We need the part that closes half of one side of a machine table's carriage and carries its grease point. It stands between two upright steel ribs with 312 mm clear between them. Measure heights from the ribs' lower edge: the ribs end at 230 mm, and the edge of the carriage's base plate touches our part's inner face from 142 to 167 mm. Everything around it is welded mild steel.

A bought grease block, 110 x 20 x 16 mm, sits on the outside, its middle 128 mm up and centred between the ribs. Two M6 x 25 screws hold it, 92 mm apart. Five 4 mm lines leave its back at 14 mm pitch and run inward. Someone pushes a grease gun on it by hand. Chips and dust fly outside. 40 a year.

The part has to shut a 312 mm gap, join three welded members and hold a block that gets pushed by hand. A flat plate does all of it, so I laser cut it from 12 mm S235, which welds straight to the ribs and the base plate. It is 312 x 230 mm, the full height of the ribs, so the gap is shut above and below the base plate.

The screws are 25 mm long and the block takes 16, which leaves 9 mm of thread. In 12 mm plate I can tap M6 right through, with no nuts behind that nobody could reach once the table is on its rails. The lines get five separate 9 mm holes at 128 mm height. That passes a 4 mm line easily and leaves 5 mm of steel between holes. The block covers them with 5.5 mm to spare above and below, which keeps the dust out; it would cover one long slot just as well. It is painted with the carriage.

The model, in CadQuery:

```python
"""Grease skirt, drawn lying flat: y is the height above the ribs' lower edge, x runs from the middle between the ribs, and z = 12 is the outside."""

import cadquery as cq

PLATE = 12
HEAVY = 20
PAD = 20


def row(pitch, count):
    return [pitch * (k - (count - 1) / 2) for k in range(count)]


RAIL_35 = dict(top=55)
BED_TOP = 400
Y_RAIL_Z = BED_TOP + HEAVY + PAD
SHOE_Z = Y_RAIL_Z + RAIL_35["top"]
FRAME_Z = 580
CARRIAGE_PITCH = 324
RIB_LOW = 350
GREASE_SCREWS = [(-46, 0), (46, 0)]
GREASE_NIPPLES = row(14, 5)
OIL_PORT = 17


def make_table_skirt():
    return cq.Workplane("XY").box(
        CARRIAGE_PITCH - PLATE, FRAME_Z - RIB_LOW, PLATE, centered=(True, False, False)
    )


skirt = (
    make_table_skirt()
    .faces(">Z")
    .workplane(origin=(0, SHOE_Z - OIL_PORT - RIB_LOW, PLATE))
    .pushPoints(GREASE_SCREWS)
    .hole(6)
    .pushPoints([(x, 0) for x in GREASE_NIPPLES])
    .hole(9)
)

result = skirt
```
